This is the front of a guide robot's chest, carrying a lamp and two sonars. Datum: floor, under the middle of the base; y runs backward.

- Fixing: four lugs with M4 clearance holes, front faces at y = -122, x = ±86, z = 675 and 765, screwed from behind
- Back half: meets it at y = 55; edges must not press in
- Lamp cup: 103 mm across, cone of 17° half angle, rim centred at (0, -148, 780), facing 12.5° upward
- Sonar bezels: 27 mm rims, cut flat where they meet, and 20 mm necks, at x = ±12, z = 668, rim seat y = -158
- Turning neck: 86 mm, upright at y = 55
- Turning arm hubs: 46 mm, axis y = 55, z = 828
- Band below: top edge rises from z = 596 at y = -155 to 653 at y = 55; its tongue stands 3.8 mm inside the chest's outer surface
- Indoors; hands lean on it
- Yearly need: 1,000

The shell has to hold a lamp and two sonars in exact places and still come off from the front. It is moulded in ABS with a 3.2 mm wall, drawn forward, and painted.

The lamp's flat ring wouldn't sit evenly on a curved chest, so a shallow swell round it brings the surface up to the ring. A conical seat, 0.1 mm larger in radius than the cup, centres it for gluing. Each sonar has a stepped hole, 27.4 and 20.2 mm.

Half-round notches leave 2 mm round the neck and the arm hubs. The lower edge stands 0.8 mm above the band.

Four bosses with M4 inserts run back to the lugs. At the seam, tongues and rebates alternate so that neither half can be pushed in, and the rim stops 0.45 mm short so that the lugs set the position.

CAD program (build123d, mm):

```python
"""Chest front."""

import functools
import math
from bisect import bisect
from build123d import *

BODY_Y = 55  # neck and shoulders stand behind the middle of the base
SHOULDER_Z = 828
WALL = 3.2
THIN = 2
DRAFT, SHUT_OFF = 1.5, 4  # of walls; and of windows, where the halves of the mould shut on each other
LEAN = math.tan(math.radians(DRAFT))
GLUE = 0.1
GROOVE_DEEP = 1.7
SEAM_GAP, LAP, LAP_PLAY = 0.9, 3, 0.15  # the halves of a shell lap each other by half a wall, and seat on their carriers before their rims meet
CHEST_LAPS = {-1: [(170, 687, 60, 50), (123, 895, 42, 40)], 1: [(170, 748, 60, 40), (66, 895, 32, 40)]}
BASE_W = 508
CHEST_GAP = 0.8
CHEST_FOOT = [(-190, 575), (-155, 596), (-100, 621), (-40, 638), (55, 653), (230, 663)]
CHEST_POWER = 2.5
CHEST = [(560, 136, -149, 158), (620, 158, -156, 171), (680, 172, -159, 181), (735, 179, -156, 186), (782, 182, -149, 188), (818, 183, -139, 186), (845, 182, -123, 181),
         (866, 178, -98, 172), (882, 169, -68, 160), (892, 152, -42, 146), (897, 122, -21, 130), (900, 80, -1, 111), (903, 30, 27, 83)]
CHEST_GROOVE, CHEST_GROOVE_W = [(82, 580), (89, 705), (93, 813), (147, 823), (151, 915)], 4  # front view, as (x, z)
YOKE_Z, YOKE_OUT, YOKE_IN = 903, (97, 57), (86, 53)
LAPEL, LAPEL_ARCH, LAPEL_DEEP = [(80, 823), (115, 862), (130, 910)], 849, (0.3, 1)  # the sunk facet round the yoke: its ridge as (x, z), the top of its arch over the lamp, its depth on the shoulder and how much it deepens
SHOULDER_X, SHOULDER_R = 186, 41  # the round boss under each arm
NECK_D, NECK_GAP = 86, 2
CHEST_LAMP, CHEST_LAMP_AT, CHEST_LAMP_TILT = (103, 4), (0, -148, 780), 12.5
BROW = [(53, 0), (61, -4.5), (69, -15)]  # the swell round the chest lamp, as (radius, height)
LAMP_CONE = 17
SONAR_PITCH = 24
SONAR_Z = 668
SONAR_Y = -158
BEZEL_D = 27
BEZEL_NECK = 20
MEDIUM = 1.9
CLEAR = {2.2: 2.5, 2.9: 3.2, 3: 3.4, 4: 4.5, 5: 5.5, 6: 6.6}  # clearance holes
PILOT = {2.2: 1.8, 2.9: 2.3}  # for thread-forming screws
INSERT_D = 5
INSERT_L = 8
SIDES = (1, -1)  # the robot's left, then its right
UPRIGHT_X = 60
UPRIGHT_W = 20
UPRIGHT_FACE = UPRIGHT_X + UPRIGHT_W / 2
CARRIER_FRONT = -122
CARRIER_BACK = 143
CARRIER_PITCH = 90
CARRIER_REACH = 15
CHEST_CARRIER_Z = 720
FRONT_SCREW_X, BACK_SCREW_X = UPRIGHT_FACE + MEDIUM / 2 + CARRIER_REACH, UPRIGHT_FACE + MEDIUM / 2 - CARRIER_REACH
WELL_D, WELL_FLOOR = 9.5, 3
HOUSING_D = 46
HUB_D = HOUSING_D
SLEEVE_FOOT = 888
SPEAKER_HOLES = 42
SPEAKER_Y = 169
SPEAKER_COLLAR = (45, 49)  # it seals the speaker's rim to its grille
SPEAKERS = [(side * 28, CHEST_CARRIER_Z) for side in SIDES]
STOP_Y = 184
STOP_Z = 808
STOP_PANEL = 3
RELEASE_X = -50
RELEASE_Y = 182.5
RELEASE_D = 16


def curve(table):
    """A smooth function through the rows of a table, of its first column. It is level before the first row and never overshoots."""
    xs = [row[0] for row in table]
    rates = [[(v - u) / (b[0] - a[0]) for u, v in zip(a[1:], b[1:])] for a, b in zip(table, table[1:])]
    slopes = [rates[0], *([2 * p * q / (p + q) if p * q > 0 else 0 for p, q in zip(a, b)] for a, b in zip(rates, rates[1:])), rates[-1]]

    def at(x):
        k = min(max(bisect(xs, x) - 1, 0), len(xs) - 2)
        h = xs[k + 1] - xs[k]
        t = max(x - xs[k], 0) / h
        found = [(1 + 2 * t) * (1 - t) ** 2 * a + t * (1 - t) ** 2 * h * p + t * t * (3 - 2 * t) * b + t * t * (t - 1) * h * q for a, b, p, q in zip(table[k][1:], table[k + 1][1:], slopes[k], slopes[k + 1])]
        return found if len(found) > 1 else found[0]

    return at


def between(rows, step):
    """Rows at even steps, on smooth curves through the given ones."""
    run = [0]
    for a, b in zip(rows, rows[1:]):
        run.append(run[-1] + math.hypot(b[0] - a[0], max(abs(v - u) for u, v in zip(a[1:], b[1:]))))
    at, count = curve([(s, *row) for s, row in zip(run, rows)]), round(run[-1] / step)
    return [at(run[-1] * k / count) for k in range(count + 1)]


def oval(turn, power):
    """A point of the unit oval, across and along: power 2 is a circle, more is fuller."""
    s, c = math.sin(turn), math.cos(turn)
    r = (abs(s) ** power + abs(c) ** power) ** (-1 / power)
    return s * r, c * r


def half_oval(half, deep, power, count=30):
    """Points (across, deep) of half an oval that leans in from its parting, and runs one step past it."""
    return [((half - LEAN * deep * c) * s, deep * c) for s, c in (oval(math.pi * (k / count - 0.5), power) for k in range(-1, count + 2))]


def spline(points, closed=False):
    return Edge.make_spline(list(points), periodic=closed, parameters=list(range(len(points) + closed)))


def hull(grid, closed=False):
    """The solid lofted through rows of points; an open row is shut by a straight line."""
    return Solid.make_loft([Wire([spline(row, True)] if closed else [spline(row), Edge.make_line(row[-1], row[0])]) for row in grid])


def inset(grid, depth, closed=False):
    """The rows moved inward, square to their surface; the first and the last stay flat."""
    count, middle, moved = len(grid[0]), sum((p for row in grid for p in row), Vector()) / (len(grid) * len(grid[0])), []
    for i, row in enumerate(grid):
        ways = []
        for j, p in enumerate(row):
            along = row[(j + 1) % count] - row[j - 1] if closed else row[min(j + 1, count - 1)] - row[max(j - 1, 0)]
            way = along.cross(grid[min(i + 1, len(grid) - 1)][j] - grid[max(i - 1, 0)][j]).normalized()
            ways.append(way * math.copysign(depth, way.dot(middle - p)))
        if i in (0, len(grid) - 1):
            flat = (row[count // 3] - row[0]).cross(row[2 * count // 3] - row[0]).normalized()
            lift = sum(w.dot(flat) for w in ways) / count
            ways = [w + flat * (lift - w.dot(flat)) for w in ways]
        moved.append([p + w for p, w in zip(row, ways)])
    return moved


def beyond(side_view, way):
    """All that lies over (1) or under (-1) a side view."""
    height, (first, low), (last, high) = curve(side_view), side_view[0], side_view[-1]
    with BuildPart() as region:
        with BuildSketch(Plane.YZ):
            with BuildLine():
                Spline([(y, height(y)) for y in (first + (last - first) * k / 40 for k in range(41))])
                Polyline((last, high), (BASE_W, high), (BASE_W, high + way * BASE_W), (-BASE_W, high + way * BASE_W), (-BASE_W, low), (first, low))
            make_face()
        extrude(amount=BASE_W, both=True)
    return region.part


def past(y, way):
    """All that lies past a parting plane, seen from the front half (-1) or the back half (1)."""
    return Solid.make_box(2 * BASE_W, BASE_W, 3 * BASE_W, Plane((-BASE_W, y - BASE_W * (way > 0), 0)))


def facing(at, normal):
    """A plane at a point, with its x level."""
    normal = Vector(normal)
    return Plane(at, (1, 0, 0) if abs(normal.Z) > 0.999 else Vector(0, 0, 1).cross(normal), normal)


def turned(profile, plane=Plane.XY):
    """The solid of a profile of (radius, height) about a plane's normal."""
    outline = Face(Wire.make_polygon([(r, 0, h) for r, h in profile]))
    return Solid.revolve(outline, 360, Axis.Z).transform_shape(plane.reverse_transform)


def upright_half(rows, widest, power, way, step):
    """Rows of points for the front (-1) or back (1) half of an upright body. Its top slopes away from the parting, for draft."""
    roof = curve([(CHEST[4][0], 0), (CHEST[8][0], LEAN), (CHEST[-1][0] + 1, LEAN)])
    return [[Vector(x, widest + way * deep, z - roof(z) * deep) for x, deep in half_oval(half, back - widest if way > 0 else widest - front, power)] for z, half, front, back in between(rows, step)]


@functools.cache
def chest_body(way, depth=0):
    grid = upright_half(CHEST, BODY_Y, CHEST_POWER, way, 15)
    return hull(inset(grid, depth) if depth else grid)


CHEST_LAMP_PLANE = facing(CHEST_LAMP_AT, Vector(0, -1, 0).rotate(Axis.X, -CHEST_LAMP_TILT))


def lamp_seat(lamp, plane):
    slope = math.tan(math.radians(LAMP_CONE))
    r = lamp[0] / 2 + GLUE
    return turned([(0, -10), (r - 10 * slope, -10), (r + 15 * slope, 15), (0, 15)], plane)


def shoulder_boss(side, depth=0):
    r, crown = SHOULDER_R - depth, 3
    boss = turned([(0, -42), (r + 13, -42), (r + 9, -14 - depth / 2), (r, -depth - 1), (0, crown - depth - 1)], facing((side * SHOULDER_X, BODY_Y, SHOULDER_Z), (side, 0, 0)))
    return boss.fillet(depth, boss.edges().filter_by(GeomType.CIRCLE).sort_by(SortBy.RADIUS)[:1]) if depth else boss


def lamp_brow(depth=0):
    crest, flank, foot = ((r - depth / 2, high - depth) for r, high in BROW)
    with BuildPart() as brow:
        with BuildSketch(Plane(CHEST_LAMP_AT, CHEST_LAMP_PLANE.x_dir, -CHEST_LAMP_PLANE.y_dir)):
            with BuildLine():
                ThreePointArc(crest, flank, foot)
                Polyline(foot, (0, foot[1]), (0, crest[1]), crest)
            make_face()
        revolve(axis=Axis(CHEST_LAMP_AT, CHEST_LAMP_PLANE.z_dir))
    return brow.part


def chest_grooves(way):
    with BuildPart() as grooves:
        with BuildSketch(Plane.XZ.offset(-BODY_Y + way * 3)):
            with BuildLine():
                FilletPolyline(*CHEST_GROOVE, radius=16)
                offset(amount=CHEST_GROOVE_W / 2)
            make_face()
            mirror(about=Plane.YZ)
            with Locations((0, YOKE_Z)):
                Ellipse(*YOKE_OUT)
                Ellipse(*YOKE_IN, mode=Mode.SUBTRACT)
        extrude(amount=-way * BASE_W / 2)
        add(chest_body(way, GROOVE_DEEP), mode=Mode.SUBTRACT)
    return grooves.part


def chest_lapel(way):
    (x, z), (top_x, top_z) = LAPEL[0], LAPEL[-1]
    with BuildPart() as lapel:
        with BuildSketch(Plane.XZ.offset(-BODY_Y + way * 2)):
            with BuildLine():
                ThreePointArc(*LAPEL)
                mirror(about=Plane.YZ)
                ThreePointArc((-x, z), (0, LAPEL_ARCH), (x, z))
                Line((-top_x, top_z), (top_x, top_z))
            make_face()
            with Locations((0, YOKE_Z)):
                Ellipse(*[(a + b) / 2 for a, b in zip(YOKE_OUT, YOKE_IN)], mode=Mode.SUBTRACT)
        extrude(amount=-way * BASE_W / 2)
        add(Pos(0, -way * LAPEL_DEEP[1]) * chest_body(way, LAPEL_DEEP[0]), mode=Mode.SUBTRACT)
    return lapel.part


def insert_boss(plane, length):
    """A cored boss that grows toward the wall, with a straight seat for an M4 insert at its free end."""
    seat, grow = INSERT_L + 0.5, length * math.tan(math.radians(0.7))
    return turned([(INSERT_D / 2, 0), (INSERT_D, 0), (INSERT_D + grow, length), (2.3 - grow, length), (2.3, seat), (INSERT_D / 2, seat)], plane)


def screw_boss(plane, d, length, deep):
    """A boss with a blind pilot hole for a thread-forming screw."""
    return turned([(PILOT[d] / 2, 0), (d + 0.1, 0), (d + 0.1 + LEAN / 2 * length, length), (0, length), (0, deep), (PILOT[d] / 2, deep)], plane)


def well(plane, length, wall=0):
    """The sunk way to a screw, with its hole; or, with a wall, the boss round it."""
    r, grow = WELL_D / 2 + wall, length * math.tan(math.radians(0.8))
    foot = [(0, 0), (r, 0)] if wall else [(0, -1), (CLEAR[4] / 2, -1), (CLEAR[4] / 2, WELL_FLOOR), (r, WELL_FLOOR)]
    return turned([*foot, (r + grow, length), (0, length)], plane)


def rod(plane, d, start, end):
    return turned([(0, start), (d / 2, start), (d / 2, end), (0, end)], plane)


def front(x, y, z):
    return facing((x, y, z), (0, -1, 0))


def back(x, y, z):
    return facing((x, y, z), (0, 1, 0))


def up(x, y, z):
    return facing((x, y, z), (0, 0, 1))


def sideways(side, x, y, z):
    """Facing outward at x from the middle, or inward if x is negative."""
    return facing((side * abs(x), y, z), (side * math.copysign(1, x), 0, 0))


def grid(x, y, w, h):
    return [(x + i * w / 2, y + j * h / 2) for j in (-1, 1) for i in SIDES]


def carrier_screws(x, z):
    return grid(0, z, 2 * x, CARRIER_PITCH)


def lap_blocks(stretches, start, end, more=0):
    with BuildPart() as blocks:
        with BuildSketch(Plane.XZ.offset(-start)):
            for x, z, wide, high in stretches:
                with Locations((x, z), (-x, z)):
                    Rectangle(wide + more, high + more)
        extrude(amount=start - end)
    return blocks.part


def parting(body, y, way, laps):
    """What a half shell loses at its seam: all past its rim but its own tongues, and the rebates for those of the other half. The tongues change sides, so that neither edge can be pressed in."""
    rim = y + way * SEAM_GAP / 2
    tongues = body(-way, WALL / 2 + LAP_PLAY) & lap_blocks(laps[way], rim + way, rim - way * LAP)
    rebates = body(way, WALL / 2) & lap_blocks(laps[-way], rim - way, rim + way * LAP, 2 * SEAM_GAP)
    return [past(rim, way) - tongues, rebates]


def moulding(outside, room, openings, trim):
    """A shell: its outer body, less the room inside, its windows and grooves, and all that lies past its rims."""
    with BuildPart() as shell:
        add(outside)
        add(room, mode=Mode.SUBTRACT)
        for cut in (*openings, *trim):
            add(cut, mode=Mode.SUBTRACT)
    return shell.part


def speaker_screws():
    return [p for x, z in SPEAKERS for p in grid(x, z, SPEAKER_HOLES, SPEAKER_HOLES)]


def speaker_collar(plane, length):
    (bore, outside), grow = (d / 2 for d in SPEAKER_COLLAR), length * LEAN / 2
    return turned([(bore, 0), (outside, 0), (outside + grow, length), (bore - grow, length)], plane)


BUTTON_SEATS = [(back(0, STOP_Y, STOP_Z), 22, 23), (back(RELEASE_X, RELEASE_Y, STOP_Z), RELEASE_D, 11)]  # as (plane, barrel, radius of the flat)


def chest_bodies(way):
    foot = beyond([(y, z + CHEST_GAP) for y, z in CHEST_FOOT], -1)
    notches = [rod(up(0, BODY_Y, SLEEVE_FOOT), NECK_D + 2 * NECK_GAP, -10, 25), *[rod(sideways(side, SHOULDER_X, BODY_Y, SHOULDER_Z), HUB_D + 2 * NECK_GAP, -12, 8) for side in SIDES]]
    with BuildPart() as outside:
        add(chest_body(way))
        add([shoulder_boss(side) for side in SIDES])
        if way < 0:
            add(lamp_brow())
    with BuildPart() as room:
        add(chest_body(way, WALL))
        add([shoulder_boss(side, WALL) for side in SIDES])
        if way < 0:
            add(lamp_brow(WALL))
            add([insert_boss(front(x, CARRIER_FRONT, z), 40) for x, z in carrier_screws(FRONT_SCREW_X, CHEST_CARRIER_Z)], mode=Mode.SUBTRACT)
        else:
            add([speaker_collar(back(x, SPEAKER_Y, z), 22) for x, z in SPEAKERS], mode=Mode.SUBTRACT)
            fillet(room.edges(Select.LAST).filter_by(GeomType.BSPLINE), THIN / 2)
            add([well(back(x, CARRIER_BACK, z), 55, THIN) for x, z in carrier_screws(BACK_SCREW_X, CHEST_CARRIER_Z)], mode=Mode.SUBTRACT)
            add([screw_boss(back(x, SPEAKER_Y, z), 2.9, 22, 21) for x, z in speaker_screws()], mode=Mode.SUBTRACT)
            add([turned([(0, 0), (seat + 2, 0), (seat + 10, 8), (0, 8)], plane.offset(-STOP_PANEL)) for plane, _, seat in BUTTON_SEATS], mode=Mode.SUBTRACT)
    with BuildPart() as openings:
        if way < 0:
            add(lamp_seat(CHEST_LAMP, CHEST_LAMP_PLANE))
            with Locations(*[front(side * SONAR_PITCH / 2, SONAR_Y, SONAR_Z).location for side in SIDES]):
                Cylinder(BEZEL_D / 2 + GLUE * 2, 4, align=(Align.CENTER, Align.CENTER, Align.MIN))
                Cylinder(BEZEL_NECK / 2 + GLUE, 8)
        else:
            add([well(back(x, CARRIER_BACK, z), 55) for x, z in carrier_screws(BACK_SCREW_X, CHEST_CARRIER_Z)])
            add([turned([(0, -STOP_PANEL - 1), (d / 2 + 0.15, -STOP_PANEL - 1), (d / 2 + 0.15, 0), (seat, 0), (seat + 6, 6), (0, 6)], plane) for plane, d, seat in BUTTON_SEATS])
            for x, z in SPEAKERS:  # grilles
                with BuildSketch(back(x, SPEAKER_Y + 19, z)):
                    for row, long in enumerate((22, 36, 42, 36, 22)):
                        with Locations((0, 7 * (row - 2))):
                            SlotOverall(long, 4)
                extrude(amount=-12, taper=SHUT_OFF)
    return outside.part, room.part, [chest_grooves(way), chest_lapel(way), openings.part, *[foot] * (way > 0)], [*notches, *[foot] * (way < 0), *parting(chest_body, BODY_Y, way, CHEST_LAPS)]


result = moulding(*chest_bodies(-1))
```
